A carbon propeller sits directly on its motor, held by two screws. Something has to spread the pressure of their heads over the propeller's hub.

- Propeller hub: 20 mm across and 3.5 mm thick.
- Centring: the motor's 4 mm spigot stands 1 mm above the hub's upper face.
- Screws: two M3 x 12 with 5.5 mm heads, 6 mm either side of the axis. The motor's thread is 7 mm deep, and the motor's fixed stem stands 2 mm beneath it.
- Load: 34 N of lift, which pushes the hub up against this part, and 0.7 N·m of torque.
- Speed: up to 7,000 rpm, so it must be symmetrical about the axis.
- Salt spray and sand.
- Four on each aircraft, 200 a year.

Lift presses the hub against this disc with 34 N, 17 N for each screw, so thin sheet is strong enough. What matters is an even spread over the carbon.

The screws set the thickness. Of their 12 mm, the hub takes 3.5 and the motor's thread 7, which leaves 1.5 mm. A thinner disc would let the tips stick out toward the fixed stem. At 1.5 mm the disc also covers the 1 mm of spigot.

A diameter of 19 mm reaches past the screw heads, whose outer edges lie 8.75 mm from the axis, and stays inside the 20 mm hub. The 4.2 mm centre hole locates on the spigot, and the screws pass through 3.2 mm holes. Being round, with its holes opposite each other, the disc is in balance. It is laser-cut from 6061-T6 sheet, tumbled to take off the burrs, and anodised against salt.

CAD program (FreeCAD, mm):

```python
"""Propeller disc."""

import FreeCAD as App
import Part
from FreeCAD import Vector

SPIGOT_D = 4
PROP_SCREW = 6
DISC_D, DISC_T = 19, 1.5
SIDES = (1, -1)


def pierce(shape, points, d):
    """Cuts round holes through the disc."""
    holes = [Part.makeCylinder(d / 2, DISC_T + 2, Vector(x, y, -1)) for x, y in points]
    return shape.cut(holes)


PROP_SCREWS = [(s * PROP_SCREW, 0) for s in SIDES]


def make_propeller_disc():
    disc = Part.makeCylinder(DISC_D / 2, DISC_T)
    disc = pierce(disc, [(0, 0)], SPIGOT_D + 0.2)
    return pierce(disc, PROP_SCREWS, 3.2)


result = make_propeller_disc()
Part.show(result)
```
